Each of a dispenser's nine paste valves needs a holder that fixes it to a common bar, can be slid along by hand, and comes off forward without disturbing its neighbours; that makes 1,080 a year. From the valve's axis at the bar's mid-height, the valve is a 22 mm cylinder, free to be gripped from 28 mm below to 25 mm above. The bar's front face lies 30 mm behind the axis; the bar is 22 mm high and 12 mm thick, with a plate behind it and a track 5 × 1 mm along the middle of its top. Valves may stand 30 mm apart, and 8 mm tubes must pass between the holders near the bar. A valve with its tubes weighs about 0.3 kg, and paste gets everywhere.

The load is slight, so spacing and handling shape this piece. It is 28 mm wide, which leaves 2 mm between neighbours at 30 mm and a wall of almost 3 mm beside the valve. Towards the back it tapers to 10 mm, which leaves the tubes 10 to 14 mm between neighbours just in front of the bar.

Two jaws, about 7 mm thick and 11 mm deep, reach over and under the bar. They stop 1 mm short of the plate behind. One M4 screw through the upper jaw presses into the bar's track; loosened, it lets the holder slide, and backed out further, lets it come off forward.

The valve sits in a 22.1 mm bore, 36 mm long, which keeps it upright. A second M4 screw, from the front, holds it at its height. Both screws can be reached with the neighbours in place. Bore, jaws and threads are milled from a 6061-T6 block in four set-ups, and the holder is anodised.

The model, in FreeCAD:

```python
"""Valve holder."""

import FreeCAD as App
import Part
from FreeCAD import Vector

UP = Vector(0, 0, 1)
FRONT = Vector(0, -1, 0)


def both(size, centre=0):
    return (centre - size, centre + size)


LEAD_IN = 0.5
Z_GUIDE_BLOCK_H = 13
RAM_Y = 530
NOSE_T = 12
NOSE_Y = RAM_Y - NOSE_T
Z_RAIL_SEAT = (14, 1)
SLIDE_T = 44
SLIDE_GAP = Z_GUIDE_BLOCK_H - Z_RAIL_SEAT[1]
SLIDE_Y = NOSE_Y - SLIDE_GAP - SLIDE_T
FACE_T = 10
BAR_H = 22
BAR_T = 12
BAR_Y = SLIDE_Y - FACE_T - BAR_T
VALVE_Y = 410
HOLDER_W, HOLDER_NOSE, HOLDER_JAW, HOLDER_Z = 28, 18, 11, both(18)
HOLDER_BACK = BAR_Y - VALVE_Y
HOLDER_HALF = [(8, -HOLDER_NOSE), (HOLDER_W / 2, -12), (HOLDER_W / 2, 4), (5, HOLDER_BACK + HOLDER_JAW)]  # the taper lets the paste tubes pass
HOLDER_OUTLINE = HOLDER_HALF + [(-x, y) for x, y in HOLDER_HALF[::-1]]
VALVE_D = 22


def drill(shape, point, way, d, depth):
    """A hole in a face that looks along way."""
    return shape.cut(Part.makeCylinder(d / 2, depth, point, -way))


def funnel(shape, point, way, d0, d1):
    """A 90 degree countersink or lead-in, from d0 down to d1."""
    return shape.cut(Part.makeCone(d0 / 2, d1 / 2, (d0 - d1) / 2, point, -way))


def seat(shape, point, way, d, depth):
    shape = drill(shape, point, way, d, depth)
    return funnel(shape, point, way, d + 2 * LEAD_IN, d)


height = HOLDER_Z[1] - HOLDER_Z[0]
points = [Vector(x, y, HOLDER_Z[0]) for x, y in HOLDER_OUTLINE]
part = Part.Face(Part.makePolygon(points + points[:1])).extrude(Vector(0, 0, height))
part = part.cut(Part.makeBox(HOLDER_W, HOLDER_JAW, BAR_H + 0.1, Vector(-HOLDER_W / 2, HOLDER_BACK, -BAR_H / 2)))
part = seat(part, Vector(0, 0, HOLDER_Z[1]), UP, VALVE_D + 0.1, height)
part = drill(part, Vector(0, HOLDER_BACK + BAR_T / 2, HOLDER_Z[1]), UP, 4, HOLDER_Z[1])
part = drill(part, Vector(0, -HOLDER_NOSE, 0), FRONT, 4, HOLDER_NOSE)

result = part.removeSplitter()
Part.show(result)
```
